Wanted: the fixed core of a drone's lift motor, 4,000 a year. It holds stator and bearings and bolts to a plastic deck.

z runs up from the deck's face, on the motor's axis.
- Deck: M4 screws from below at x, y = ±20, reaching z = 6. 22 mm hole in the middle. Four 16 mm air windows on the x and y axes, 32 mm out; the stator's three leads come up through the one at x = -32.
- Stator: 36 mm bore, laminations from z = 6.5 to 26.5. Windings reach down to z = 4 beyond radius 34.
- Bearings: 6001 (28 x 8) at z = 0 to 8, 6901 (24 x 6) at z = 21 to 27, with a spacer between their inner rings. Both go in from below.
- Turning parts: magnet ring, 94 to 98 mm across, from z = 4 up; bell above z = 30, with a boss 16 mm across that reaches down to z = 27.

Thrust pulls the shaft up with 220 N, and torque peaks at 9 N m. The stator's heat must get away.

Heat, two accurate bearing seats and 4,000 a year point to a die casting in A380 with its seats turned afterwards. Both bearing seats are bored in one chucking, so they run true to each other.

The bore steps down from below: 28 mm, then 24 mm, then a 20 mm lip above the upper bearing. Thrust pulls the bearings up against the step and the lip. Even if the lip took all 220 N, they would shear it over pi x 24 x 1.5 = 113 mm², 2 MPa.

Outside, a 35.94 mm seat takes the stator, which is bonded on and stands on a shoulder at z = 6.5. At 9 N m the bond sees about 0.2 MPa.

The flange is 3 mm thick and 96 mm across, 1 mm under the magnet ring. Four bosses rise to z = 6 to give the M4 screws their thread and stay below the laminations. Four tapered windows match those in the deck.

CAD program (build123d, mm):

```python
"""Motor foot. The deck's face, z = 0 in the brief, is at z = 30 here."""

import functools
import math
from build123d import *

PITCH = {2.5: 0.45, 3: 0.5, 4: 0.7, 5: 0.8, 6: 1, 8: 1.25}
TAP_DRILL = {3: 2.5, 4: 3.3, 5: 4.2, 6: 5}
DRILL_POINT = 118
POD_TOP = 30
MOTOR_SCREWS = [(x, y) for x in (-20, 20) for y in (-20, 20)]
MOTOR_LEAD_X = -32
FOOT_WINDOWS_R, FOOT_WINDOW_D = -MOTOR_LEAD_X, 16  # the fan draws air from the pod through deck and foot
STATOR_BORE = 36
STATOR_Z = (36.5, 56.5)
BEARINGS = {"6001": (12, 17.1, 28, 8), "6901": (12, 15.8, 24, 6), "6800": (10, 12.9, 19, 5)}  # bore, over the inner ring, outside, width
SEAT_PRESS = {"6001": 0.02, "6901": 0.016, "6800": 0.013}  # N7 seats; all bearings are sealed and have C3 clearance, part of which these seats take up
UPPER_BEARING_Z = 51
UP = (0, 0, 1)


def sin(angle):
    return math.sin(math.radians(angle))


def cos(angle):
    return math.cos(math.radians(angle))


def tan(angle):
    return math.tan(math.radians(angle))


def polar(r, angle, centre=(0, 0)):
    return (centre[0] + r * cos(angle), centre[1] + r * sin(angle))


def ring_of(r, count, start=0):
    return [polar(r, start + 360 * k / count) for k in range(count)]


def shape(outline):
    """A face from corners (x, y) or (x, y, radius)."""
    area = sum(a[0] * b[1] - a[1] * b[0] for a, b in zip(outline, outline[1:] + outline[:1]))
    with BuildSketch() as sketch:
        Polygon(*(p[:2] for p in (outline if area > 0 else outline[::-1])), align=None)
        for p in outline:
            if len(p) > 2:
                fillet(sketch.vertices().sort_by_distance((*p[:2], 0))[0], p[2])
    return sketch.sketch.face()


def spun(profile, at=(0, 0, 0), along=UP, mode=Mode.ADD):
    """Revolves a profile of corners (r, z) about an axis."""
    revolve(Plane(at, z_dir=along).location * (Plane.XZ * shape(profile)), Axis(at, along), mode=mode)


@functools.cache
def turned(*profile):
    with BuildPart() as body:
        spun(list(profile))
    return body.part


def post(at, d, z, draft=0, mode=Mode.ADD):
    """An upright round, d across at z[0], that narrows by its draft toward z[1]."""
    spun([(0, z[0]), (d / 2, z[0]), (d / 2 - abs(z[1] - z[0]) * tan(draft), z[1]), (0, z[1])], (*at, 0), mode=mode)


def hole(at, along, d, depth, **more):
    return {"at": list(at), "along": list(along), "d": d, "depth": depth, **more}


def tapped(at, along, m, length):
    return hole(at, along, TAP_DRILL[m], length + 3 * PITCH[m], tap=m, tap_depth=length)


def tapped_through(at, along, m, thickness):
    return tapped(at, along, m, thickness + 2 * PITCH[m])


def drill(holes):
    """Cuts drilled, reamed and tapped holes; the depth is that of the full diameter."""
    cuts = []
    for h in holes:
        r, depth = h.get("ream", h["d"]) / 2, h["depth"]
        mouth = [(h["tap"] / 2, 0), (h["tap"] / 2, h["tap_depth"]), (r, h["tap_depth"])] if "tap" in h else [(r, 0)]
        cuts.append(Plane(tuple(h["at"]), z_dir=tuple(h["along"])).location * turned((0, 0), *mouth, (r, depth), (0, depth + r / tan(DRILL_POINT / 2))))
    if cuts:
        add(cuts, mode=Mode.SUBTRACT)


LEAD_IN = 0.5
FOOT_WINDOWS = ring_of(FOOT_WINDOWS_R, 4)
FOOT_R, FOOT_T, FOOT_BOSS, FOOT_TOP, FOOT_LIP_D = 48, 3, 6, 58.5, 20
FOOT_SEAT_D = STATOR_BORE - 0.06
FOOT_HOLES = [tapped_through((x, y, POD_TOP), UP, 4, FOOT_BOSS) for x, y in MOTOR_SCREWS]
LOWER_BEARING_TOP, UPPER_BEARING_TOP = POD_TOP + BEARINGS["6001"][3], UPPER_BEARING_Z + BEARINGS["6901"][3]
LOWER_SEAT_R, UPPER_SEAT_R, SEAT_R = ((BEARINGS[size][2] - press) / 2 for size, press in SEAT_PRESS.items())
FOOT_BORE = [
    (LOWER_SEAT_R + LEAD_IN, POD_TOP), (LOWER_SEAT_R, POD_TOP + LEAD_IN), (LOWER_SEAT_R, LOWER_BEARING_TOP),
    (UPPER_SEAT_R + LEAD_IN, LOWER_BEARING_TOP), (UPPER_SEAT_R, LOWER_BEARING_TOP + LEAD_IN), (UPPER_SEAT_R, UPPER_BEARING_TOP),
    (FOOT_LIP_D / 2, UPPER_BEARING_TOP), (FOOT_LIP_D / 2, FOOT_TOP),
]
FOOT_SEAT = [(FOOT_SEAT_D / 2 - LEAD_IN, FOOT_TOP), (FOOT_SEAT_D / 2, FOOT_TOP - LEAD_IN), (FOOT_SEAT_D / 2, STATOR_Z[0]), (19.8, STATOR_Z[0])]


def motor_foot(bore, seat, stock=0):
    """Die-cast, with the bore and the stator's seat as turned or as cast."""
    deck = POD_TOP + FOOT_T
    with BuildPart() as foot:
        spun([*bore, *seat, (20, deck, 1), (FOOT_R + 0.6 * stock, deck), (FOOT_R + stock, POD_TOP - stock)])
        for at in MOTOR_SCREWS:
            post(at, 9.5, (deck, POD_TOP + FOOT_BOSS), 5)
        for at in FOOT_WINDOWS:
            post(at, FOOT_WINDOW_D, (deck, POD_TOP - 1), 6, Mode.SUBTRACT)
    return foot.part


with BuildPart() as foot:
    add(motor_foot(FOOT_BORE, FOOT_SEAT))
    drill(FOOT_HOLES)

result = foot.part
```
